This piece closes the underside of a hand-guided router and ties its frame together. Datum: cutter axis, x right, y away from the operator, mm.

Above it stand the housing, two handle arms and a printed cover, 188 wide, y −68 to 176, corners R25. The cover's 2.5 wall ends 2.3 above our underside. A glide sheet is bonded below, so nothing may protrude there. The stage that carries the cutter slides 0.5 above our top. A felt ring under it, 64 outside and 58 inside, centred on the cutter, wipes our top to keep chips out.

Screws come from below:
- M3 to cover inserts: (±38,−61.5), (±87.5,−18), (±76,165)
- M3: (±76,12), (±84,28), (±80,52), (±84,67), (±53,125.5), (±25,135)
- M4: (±51,140), (±51,156)
- M5, pulling 1,000 N each: (±77,0)

M8 × 1 bearing plugs, 5 long, sit at (±46,14) and (±13,106). Motor shafts of 5 mm reach 3 below our top at (±63,93). Sensors take M2 at (±66,124.3) and (±84,124.3). A 15 mm cutter wanders up to 11 from the axis. Ten a year.

The plate has to be flat, because the stage passes 0.5 mm above it and the housing is screwed down on it. The bearing plugs are each screwed up until the stage slides without play, so they make up small errors of height. I mill it from ground 6061-T6 tooling plate, 5 mm thick, which gives the M8 plugs thread over nearly their full length.

The lowest 2 mm measure 186 × 242 mm and show as an edge under the cover. Above that the outline steps in to 181.8 × 237.8 mm, so it enters the cover's wall with 0.6 mm to spare all round.

The cutter needs 7.5 + 11 = 18.5 mm, and the felt ring limits the opening from outside: at full travel its outer edge comes to 32 − 11 = 21 mm from the axis. An opening of 22 mm in radius would reach 1 mm past that edge, and chips would get under the stage. So the opening is 40 mm across, which keeps 1 mm of felt on the plate and leaves 1.5 mm beside the cutter. The shafts get 7 mm holes.

All the screws from below are countersunk. Those into the printed cover have 3.8 mm holes, because its inserts are less exact; the other M3 holes are 3.4. Under an M5 head about 2 mm of straight hole remains: 1,000 N on π × 5.5 × 2.05 = 35 mm² is 28 MPa.

The model, in CadQuery:

```python
"""Bottom plate. z = 0 lies on the work, under the 1 mm glide sheet, so the plate reaches from z = 1 to z = 6."""

import cadquery as cq

CLEAR = {2: 2.2, 2.5: 2.9, 3: 3.4, 4: 4.5, 5: 5.5}
SINK = {3: 6.9, 4: 9.2, 5: 11.4}  # countersinks for ISO 10642 heads
GAP = 0.3  # a side, between printed pieces and their neighbours
WIDE_CLEAR = 3.8  # for the M3 screws that go into the cover's inserts
WALL = 2.5
BASE_W, BASE_FRONT, BASE_R = 188, -68, 25
BASE_BACK = 176
SKID_T = 1
SKID_INSET = 1
PLATE_T = 5
FLOOR = SKID_T + PLATE_T
SOLE_EDGE = 3  # top of the edge that shows under the cover, above the work: 1 of glide sheet and 2 of plate
CUTTER_HOLE_D = 40  # at full travel the cutter reaches 18.5 from the axis, and the felt ring's outer edge comes to 21
RIM_SCREWS = [(s * x, y) for x, y in ((38, -61.5), (87.5, -18), (76, 165)) for s in (1, -1)]
MOTOR_X = 63
MOTOR_Y = 93
SHAFT_ROOM_D = 7
PAD_D = 8
PADS = [(s * x, y) for x, y in ((46, 14), (13, 106)) for s in (1, -1)]  # the M8 x 1 bearing plugs
MOTORS = [(MOTOR_X, MOTOR_Y), (-MOTOR_X, MOTOR_Y)]
PLATE_SCREWS = [(s * x, y) for x, y in ((76, 12), (84, 28), (80, 52), (25, 135)) for s in (1, -1)]
BODY_SCREWS = [(s * x, y) for x, y in ((84, 67), (53, 125.5)) for s in (1, -1)]
CHEEK_X = 51
MAST_SCREW_Y = (140, 156)
MAST_SCREWS = [(s * CHEEK_X, y) for y in MAST_SCREW_Y for s in (1, -1)]
HALL_HOLES = [(9, 2), (-9, 2)]
HALL_AT = [(s * 75, 122.3) for s in (1, -1)]  # the two sensors
HALL_SCREWS = [(x + u, y + v) for x, y in HALL_AT for u, v in HALL_HOLES]
ARM_BOLT_X = 77
ARM_BOLTS = [(s * ARM_BOLT_X, 0) for s in (1, -1)]
SOLE_SCREWS = [  # all that are sunk in the bottom plate: thread, hole, places
    (3, WIDE_CLEAR, RIM_SCREWS), (3, CLEAR[3], PLATE_SCREWS + BODY_SCREWS), (4, CLEAR[4], MAST_SCREWS), (5, CLEAR[5], ARM_BOLTS)]


def base_block(height, inset):
    return (
        cq.Workplane("XY", origin=(0, (BASE_FRONT + BASE_BACK) / 2, SKID_T))
        .box(BASE_W - 2 * inset, BASE_BACK - BASE_FRONT - 2 * inset, height, centered=(True, True, False))
        .edges("|Z")
        .fillet(BASE_R - inset)
    )


plate = base_block(SOLE_EDGE - SKID_T, SKID_INSET).union(base_block(PLATE_T, WALL + 2 * GAP))

for d, spots in ((CUTTER_HOLE_D, [(0, 0)]), (SHAFT_ROOM_D, MOTORS), (PAD_D, PADS), (2, HALL_SCREWS)):
    plate = plate.faces(">Z").workplane(origin=(0, 0, FLOOR)).pushPoints(spots).hole(d)

for d, hole, spots in SOLE_SCREWS:
    plate = (
        plate.faces("<Z")
        .workplane(origin=(0, 0, SKID_T))
        .pushPoints([(x, -y) for x, y in spots])  # y runs the other way on the underside
        .cskHole(hole, SINK[d], 90)
    )

result = plate
```
